A wheel's hub cover has a hole in its middle that must be closed against dirt and hose water splashing in. The hole gives no access to anything in service, so the closure needs to come off only after the cover has been unscrewed.

Interfaces, from the cover's outer face:
- Hole Ø30 through a wall 8 mm thick, outer edge chamfered 0.5 mm.
- Behind the wall, a free recess Ø78 and 9 mm deep.
- On the outside, sunk screw heads begin on a Ø87 circle.

Other needs:
- Goes on by hand, without tools or loose parts.
- No load except knocks and the hose.
- -20 to 40 °C, outdoors.
- Yearly need: 240.

Fitting by hand without loose parts calls for a snap. Acetal springs well and takes up little water. At 240 a year I turn the cap from rod and slit it on the mill, since a mould would not pay.

A Ø38 disc, 3 mm thick with a rounded rim, covers the hole and its chamfer. Behind it a Ø29.9 skirt centres the cap. Eight slits, 2 mm wide and 10 mm deep, divide the skirt into fingers with a 1.25 mm wall.

Each finger ends in a barb on Ø30.8. It starts 8.1 mm behind the disc, so it closes behind the 8 mm wall with 0.1 mm to spare. The skirt is 11 mm long and stays well inside the recess.

Going in, a barb bends 0.4 mm over about 7.3 mm of finger. The finger is curved across its width, so its inner edges lie 1.08 mm from the neutral axis, more than half the wall: 3 × 1.08 × 0.4 / 7.3² = 2.4% strain, which acetal stands. A slope leads the barb in, while its back is steep and holds until the fingers are pressed in from behind.

The model, in build123d:

```python
"""Hub cap. Its skirt is slit into fingers that snap behind the cover's wall; it is pushed out from behind once the cover is off."""

from build123d import *

CAP_D = 38
CAP_SEAT = 30
CAP_FINGERS, CAP_SLIT, CAP_SKIRT = 8, (2, 10), 11


def outline(points, plane=Plane.XY):
    """A closed sketch. A third number breaks that corner: a chamfer, or a radius if it is negative."""
    with BuildSketch() as sketch:
        Polygon(*[p[:2] for p in points], align=None)
        for x, y, size in (p for p in points if len(p) == 3):
            corner = sketch.vertices().sort_by_distance((x, y, 0))[0]
            chamfer(corner, size) if size > 0 else fillet(corner, -size)
    return plane * sketch.sketch


def section(*points):
    """Half section of a turned piece, as (diameter, height) corners."""
    return outline([(p[0] / 2, *p[1:]) for p in points], Plane.XZ)


def pad(w, h, r=0, at=Pos()):
    """A rectangle with round corners, or a slot where the radius is half its height."""
    with BuildSketch() as sketch:
        SlotOverall(w, h) if 2 * r == h else RectangleRounded(w, h, r) if r else Rectangle(w, h)
    return at * sketch.sketch


skirt, barb, (wide, deep) = CAP_SEAT - 0.1, CAP_SEAT + 0.8, CAP_SLIT
with BuildPart() as cap:
    revolve(section((0, 0), (skirt - 2.5, 0), (skirt - 2.5, -CAP_SKIRT), (skirt - 0.7, -CAP_SKIRT), (barb, -8.6), (barb, -8.1), (skirt, -8.1), (skirt, 0),
                    (CAP_D, 0), (CAP_D, 3, -2), (0, 3)), Axis.Z)
    extrude([pad(8, wide, at=Rot(0, 0, 360 * k / CAP_FINGERS) * Pos(skirt / 2, 0, -CAP_SKIRT)).face() for k in range(CAP_FINGERS)], deep, mode=Mode.SUBTRACT)

result = cap.part
```
